In the water pan of a plasma table, three upright combs, each 5 mm thick and 3,178 mm long, hold the slats under the sheet, and each needs something between its lower edge and the pan's 3 mm steel floor that spreads its load, gives it a stable stand and passes up to 65 A of cutting current. The pan is 3,190 mm long inside, with a flush seam across the floor at mid-length, and beside the two outer combs the flat floor ends 33 mm from the comb's middle plane, where the wall's bend begins. Seven cross tubes, up to 585 mm apart and flat on top for at least 40 mm, carry the floor from below. The middle comb brings down 5.7 kN along its length, always under water and falling dross, and 180 of these pieces are needed a year.

A flat strip is enough: 3 mm mild steel, laser cut, 66 mm wide and 3,178 mm long. The width uses all the flat floor beside an outer comb, 33 mm each side, and stops where the bend would lift the edge. It leaves about 30 mm of strip on either side of the comb for tack welds and for steadiness when a sheet is dragged across the slats.

Length matches the comb and leaves 6 mm to each end wall, which clears the wall's weld. The load is gentle once spread. The floor is held up only at the seven cross tubes, so the comb bridges from tube to tube and the strip presses hardest there: about 1,050 N at the most loaded tube. Through 3 mm of steel the load of the comb's 5 mm edge spreads to a width of about 11 mm, not to the full 66 mm, and 1,050 N over 11 × 40 mm is 2.4 MPa, about a hundredth of the steel's yield strength. Under each comb the strip also doubles the steel between dross and floor.

There is no paint, because the current has to pass from comb to strip to pan. The same plain rectangle serves all three places.

The part in FreeCAD (millimetres):

```python
"""Holder foot."""

import FreeCAD as App
import Part
from FreeCAD import Vector

SHEET_T = 3
FRAME_L = 3190
HOLDER_FOOT_W = 66
HOLDER_END = 6


def make_holder_foot():
    return Part.makeBox(
        HOLDER_FOOT_W,
        FRAME_L - 2 * HOLDER_END,
        SHEET_T,
        Vector(-HOLDER_FOOT_W / 2, HOLDER_END, 0),
    )


result = make_holder_foot()
Part.show(result)
```
